Each toy quadcopter needs two of these propellers, 200,000 a year, turning anticlockwise seen from above and blowing down. From the top face of the motor's housing as datum, a plain 1.0 mm steel shaft stands 5.4 mm up, and a guard ring surrounds it with an inner radius of 27.3 mm just below the datum, opening to 28.9 mm at its lip 3.4 mm up; nothing limits the room above. The motor gives 1.6 mN m at 33,000 rpm and 2.4 mN m at most, from which the propeller should make 0.34 N, and it will strike fingers, curtains and water.

Polypropylene bends when it hits something and is light, and moulding gives twisted blades at no extra work. Two blades span 53 mm, which leaves 2.4 mm to the ring at its lip.

The chord peaks at 10.2 mm, and pitch falls from 24° at the root to 7° at the tip as blade speed rises. Sections are about 1 mm thick with 4% camber. The trailing edge stays at 0.3 mm so that the mould fills.

At 33,000 rpm a 0.15 g blade centred near 14.5 mm pulls with about 26 N, or 7 MPa on the 3.9 mm² root. The 4.6 mm hub has a 0.95 mm bore that grips the shaft over 4 mm. If creep leaves 10 MPa of pressure and friction is 0.2, it holds about 13 mN m, five times the peak torque. The hub's foot clears the housing by 1 mm.

The model, in CadQuery:

```python
"""Propeller A. The shaft's axis is z, and the top face of the motor's housing, the datum, lies at z = 35.6."""

import math
import cadquery as cq

SHAFT_D = 1
SHAFT_TOP = 41
SHAFT_PRESS = 0.05
HUB_D, HUB_Z, HUB_TOP, BLADE_Z = 4.6, 36.6, 44, 39
BLADE = [(1.2, 3, 24, 1.25), (4, 5.6, 24, 1.15), (7.5, 8.2, 20, 1.1), (11.5, 9.8, 15, 1.05), (16, 10.2, 11.5, 1.05),
         (20, 9.2, 9.5, 1.05), (23.4, 7.4, 8, 1), (25.6, 4.6, 7.5, 0.95), (26.5, 1.8, 7, 0.85)]
CAMBER, THICKEST_AT, TRAILING_EDGE = 0.04, 0.3, 0.3  # two shares of the chord, and the thinnest edge that the mould fills


def blade_plane(radius, pitch, hand):
    """Across the blade at that radius; the leading edge is the higher one."""
    return cq.Plane(
        origin=(radius, 0, BLADE_Z),
        xDir=(0, math.cos(math.radians(pitch)), hand * math.sin(math.radians(pitch))),
        normal=(1, 0, 0),
    )


def camber_line(chord, share, hand):
    """A point of a blade's middle line, that share of the chord behind the leading edge."""
    return cq.Vector(hand * chord * (0.5 - share), 4 * CAMBER * chord * share * (1 - share))


def aerofoil(chord, thickness, hand):
    """Points from the thin trailing edge over the back, round the elliptic nose and back along the face."""
    points = []
    for angle in range(-180, 181, 15):
        share = math.sin(math.radians(angle / 2)) ** 2
        if share < THICKEST_AT:
            full = thickness * math.sqrt(1 - (1 - share / THICKEST_AT) ** 2)
        else:
            full = thickness - (thickness - TRAILING_EDGE) * ((share - THICKEST_AT) / (1 - THICKEST_AT)) ** 3
        points.append(camber_line(chord, share, hand) - cq.Vector(0, math.copysign(full / 2, angle)))
    return points


hand = 1

sections = [
    cq.Workplane(blade_plane(radius, pitch, hand)).spline(aerofoil(chord, thickness, hand)).close().val()
    for radius, chord, pitch, thickness in BLADE
]
blade = cq.Workplane(obj=cq.Solid.makeLoft(sections))

r, shoulder = HUB_D / 2, HUB_TOP - 2.8
hub = (
    cq.Workplane("XZ")
    .moveTo(0, HUB_TOP)
    .lineTo(0, SHAFT_TOP)
    .lineTo((SHAFT_D - SHAFT_PRESS) / 2, SHAFT_TOP)
    .lineTo((SHAFT_D - SHAFT_PRESS) / 2, HUB_Z + 0.4)
    .lineTo(0.8, HUB_Z)
    .lineTo(r - 0.05, HUB_Z)
    .lineTo(r, BLADE_Z)
    .lineTo(r - 0.05, shoulder)
    .threePointArc((1.45, HUB_TOP - 0.85), (0, HUB_TOP))
    .close()
    .revolve(360, (0, 0), (0, 1))
)

result = blade.union(blade.rotate((0, 0, 0), (0, 0, 1), 180)).union(hub)
```
